Design the floor that closes a robot's open chassis and carries its electronics and shell. Datum: centre of its underside, x across, y along.

- Chassis top: 266 x 486 mm, M5 threads at (±90, ±229) and (±144.5, ±50).
- Fenders below: M4 threads at x ±154, y ±115, ±170, ±225.
- Two towers, feet x 52 to 82 and y -2 to 158 on each side, M4 threads at x ±72, y 20, 78, 136. They carry 80 N together.
- Nine electronic units, 20 M4 screws from above. Cables pass between the towers.
- Shell: 331 x 516 mm inside, held by ten M4 screws 13 mm up: x 0 and ±95 at the ends, y -172 and 204 at the sides. A foam strip 6 mm thick runs round its inside, lower face 20.2 mm up.
- The shell's size scatters by about 1 mm.
- Splashes must stay out. 200 a year.

The shell needs threads on upright faces and something for its foam to seal on, so the floor becomes a tray. Its four lips are bent up 22 mm and press 1.8 mm into the foam, 30% of its thickness. They carry clinch nuts for the shell's screws. The tray measures 328 x 513 mm, which leaves 1.5 mm to the shell on every side for its scatter.

The sheet is 2 mm 5052. Each tower puts 40 N about 79 mm inside the chassis wall. If only the 160 mm strip under the towers carried this, less two 50 mm cable holes, the stress would be 3160 / 40 = 79 MPa. 5052-H32 bears that easily.

The lips stop 6 mm short of each corner, so all four bend freely and need no weld. The open corners need a separate seal. Laser cutting places every hole before bending.

CAD program (build123d, mm):

```python
"""Deck. A tray, bedded on the chassis with sealant. The shell drops over its lips, whose rubber pads centre it, and stands on the towers."""

from itertools import pairwise
from build123d import *

SHEET = 2
CLEAR = {2: 2.4, 3: 3.4, 4: 4.5, 5: 5.5, 6: 6.6, 10: 10.5}
CLINCH_HOLE = {3: 4.2, 4: 5.4, 5: 6.4, 6: 8.7}
CHASSIS_W = 266
CHASSIS_L = 486
WALL_X = CHASSIS_W / 2
DECK_LIP, DECK_PLAY, DECK_PORT_D, DECK_PORTS = 22, 1.5, 50, [(0, 55), (0, 120)]
DECK_NOTCH = 6
FENDER_SCREW_X = 154
FENDER_SCREW_Y = (115, 170, 225)
TOWER_Y = 78
UNITS = {
    "Computer": ((0, -130), (150, 110, 50), (120, 122), "rear", 6),
    "Ethernet switch": ((104, -130), (44, 90, 26), (0, 102), "left", 5),
    "Audio amplifier": ((-104, -130), (44, 70, 22), (0, 82), "right", 5),
    "Inertial sensor": ((0, 0), (36, 24, 14), (48, 0), "right", 1),
    "Radio": ((80, 192), (70, 56, 28), (82, 0), "top", 4),
    "Contactor": ((112, -30), (36, 60, 48), (0, 72), "top", 5),
    "Safety relay": ((-122, -22), (23, 90, 70), (0, 102), "top", 6),
    "Fuse block": ((-18, 192), (76, 36, 30), (88, 0), "top", 4),
    "Converter": ((118, 100), (44, 74, 24), (0, 86), "top", 2),
}
SHELL_W = 335
SHELL_L = 520
SHELL_LIFT = 5
SHELL_SCREW_H, SHELL_SCREW_X, SHELL_SCREW_Y = 8, (-95, 0, 95), (-172, 204)
FOOT_SCREW_X = 72
FOOT_SCREW_Y = (20, 78, 136)
X, Y, Z = Vector(1, 0, 0), Vector(0, 1, 0), Vector(0, 0, 1)
DOWN = (Align.CENTER, Align.CENTER, Align.MAX)
CUT = Mode.SUBTRACT


def at(x, y, z, out=Z, across=None):
    """A place whose z points along out."""
    return Plane((x, y, z), x_dir=across or (Y if abs(out.X) > 0.9 else X), z_dir=out).location


def listed(places):
    return places if isinstance(places, list) else [places]


def grid(dx, dy, z=0):
    return [Pos(x, y, z) for x in sorted({-dx / 2, dx / 2}) for y in sorted({-dy / 2, dy / 2})]


def on(frames, places):
    """Each of the places on each of the frames."""
    return [f * p for f in listed(frames) for p in listed(places)]


def lifted(places, by):
    return on(places, Pos(0, 0, by))


SIDES = [Location(), Rot(0, 0, 180)]
LIP_HOLES = grid(180, CHASSIS_L - 28)
TAB_HOLES = [Pos(WALL_X + 11.5, y) for y in (-50, 50)]
FENDER_HOLES = [Pos(FENDER_SCREW_X, way * y) for way in (-1, 1) for y in FENDER_SCREW_Y]
TOWERS = [Pos(0, TOWER_Y, SHEET) * side for side in SIDES]
TOWER_HOLES = [Pos(FOOT_SCREW_X, y - TOWER_Y) for y in FOOT_SCREW_Y]
UNIT_SCREWS = [p for middle, _, holes, *_ in UNITS.values() for p in on(Pos(*middle), grid(*holes))]
SHELL_END_SCREWS = [at(x, -SHELL_L / 2, SHELL_SCREW_H, -Y) for x in SHELL_SCREW_X]
SHELL_SIDE_SCREWS = [at(way * SHELL_W / 2, y, SHELL_SCREW_H, X * way) for way in (-1, 1) for y in SHELL_SCREW_Y]
SHELL_SCREWS = on(SIDES, SHELL_END_SCREWS) + SHELL_SIDE_SCREWS


def folded(points, t, plane, inside=None):
    """The section of a sheet t thick that lies left of the line through the points, bent at an inside radius of t unless one is given."""
    near, inside = [Vector(*p) for p in points], inside or t
    left = [Z.cross(b - a).normalized() for a, b in pairwise(near)]
    far = [p + (a + b) * (t / (1 + a.dot(b))) for p, a, b in zip(near, [left[0], *left], [*left, left[-1]])]
    radii = [inside + t if a.cross(b).Z > 0 else inside for a, b in pairwise(left)]
    with BuildSketch(plane) as sketch:
        with BuildLine():
            FilletPolyline(*near, radius=radii)
            FilletPolyline(*far, radius=[2 * inside + t - r for r in radii])
            Line(near[0], far[0])
            Line(near[-1], far[-1])
        make_face()
    return sketch.sketch


def hole(places, d, depth):
    with Locations(*listed(places)):
        Cylinder(d / 2, depth, align=DOWN, mode=CUT)


DECK_X, DECK_Y = SHELL_W / 2 - SHEET - DECK_PLAY, SHELL_L / 2 - SHEET - DECK_PLAY

x, y = DECK_X, DECK_Y
with BuildPart() as deck:
    extrude(folded([(-x, DECK_LIP), (-x, 0), (x, 0), (x, DECK_LIP)], SHEET, Plane.XZ), y - DECK_NOTCH, both=True)
    extrude(folded([(-y, DECK_LIP), (-y, 0), (y, 0), (y, DECK_LIP)], SHEET, Plane.YZ), x - DECK_NOTCH, both=True)
    hole(on(Pos(0, 0, SHELL_LIFT), lifted(SHELL_SCREWS, -SHEET - DECK_PLAY)), CLINCH_HOLE[4], SHEET)
    hole(lifted(LIP_HOLES + on(SIDES, TAB_HOLES), SHEET), CLEAR[5], SHEET)
    hole(lifted(on(SIDES, FENDER_HOLES), SHEET) + on(TOWERS, TOWER_HOLES), CLEAR[4], SHEET)
    hole(lifted(UNIT_SCREWS, SHEET), CLINCH_HOLE[4], SHEET)
    hole([Pos(*p, SHEET) for p in DECK_PORTS], DECK_PORT_D, SHEET)

result = deck.part
```
